Twelve times a year we need a front panel for a welding head's control box, which is used with gloves and stands in the rain. The box's front is 180 mm wide and 250 mm high, with a 22 mm rim round its opening; the rim can take fixings, and a 3 mm foam gasket lies on it. From the middle of the lower edge, the controls stand as follows. An emergency stop with a 22 mm body and 40 mm head is at 0 across, 190 up. Push buttons with 19 mm bodies are at −50, 0 and 50 across, 50 up, and at −50 and 50 across, 190 up. Three knobs with M7 bushes are at −50, 0 and 50 across, 110 up; each has a locating tab 7.8 mm to the right and a 27 mm skirt.

The panel has to press a gasket evenly and bear the controls. A flat plate does that, so it is laser-cut from 2 mm DC01 without bends, and painted, as bare DC01 would rust in the rain. It measures 172 × 242 mm with 6 mm corners, which keeps its edges 4 mm inside the box's outline.

Eight M5 screws run round the rim, 13 mm in from the box's edges. They are 77 mm apart across and 112 mm apart upward, close enough for 2 mm sheet to squeeze the foam from 3 to 2 mm between them.

The stop button has a 22.3 mm hole, the push buttons 19.2 mm and the knobs' bushes 7.3 mm. Beside each bush a 3 mm hole takes the locating tab, so the body can't turn with the knob. That hole ends 9.3 mm from the knob's axis and is hidden under the skirt. The skirt doesn't seal it, though: left open, the three 3 mm holes would let rain into the box. So each is filled flush with neutral-cure silicone round its tab, once the bush's nut is tight and before the grip with the skirt goes on. All controls fall inside the box's opening, so their nuts clear the rim.

The model, in OpenSCAD:

```openscad
// Control lid. x = 0 and z = 0 are the middle of the lower edge of the box's front; y = 0 is the box's back, 154 mm behind the lid's outer face, which looks toward -y.

$fn = 96;

SHEET = 2;
LID_INSET = 4;
LID_SCREWS = 13;
LID_PITCH = 130;
GASKET_FITTED = 2;
BOX = [180, 150, 250];
BOX_KNOBS = [for (x = [-50, 0, 50]) [x, 110]];
BOX_STOP = [0, 190];
// jog inches the wire; it, up and down run while held
BOX_BUTTONS = [
    [-50, 50],   // start
    [0, 50],     // halt
    [50, 50],    // jog
    [-50, 190],  // up
    [50, 190],   // down
];
CLEAR_M5 = 5.5;
POT_TAB_Y = 7.8;  // locating tab, from the shaft's axis along x

// x and z of the screws round a box's window.
function lid_screws(size) =
    let (
        spans = [size[0] - 2 * LID_SCREWS, size[2] - 2 * LID_SCREWS],
        across = ceil(spans[0] / LID_PITCH),
        up = ceil(spans[1] / LID_PITCH)
    )
    [for (i = [0:across], k = [0:up])
        if (i == 0 || i == across || k == 0 || k == up)
            [spans[0] * (i / across - 0.5), LID_SCREWS + spans[1] * k / up]];

function lid_face(size) = -size[1] - GASKET_FITTED - SHEET;

module holes(places, d) {
    for (p = places)
        translate(p) circle(d = d);
}

// The outline of a box's front, drawn in by so much.
module inset(size, by, radius) {
    translate([0, size[2] / 2])
        offset(r = radius)
            square([size[0] - 2 * (by + radius), size[2] - 2 * (by + radius)], center = true);
}

module lid(size) {
    difference() {
        inset(size, LID_INSET, 6);
        holes(lid_screws(size), CLEAR_M5);
    }
}

translate([0, lid_face(BOX) + SHEET, 0])
    rotate([90, 0, 0])
        linear_extrude(height = SHEET)
            difference() {
                lid(BOX);
                holes([BOX_STOP], 22.3);
                holes(BOX_BUTTONS, 19.2);
                holes(BOX_KNOBS, 7.3);
                translate([POT_TAB_Y, 0])
                    holes(BOX_KNOBS, 3);  // under the knob's skirt; filled with silicone round the tab
            }
```
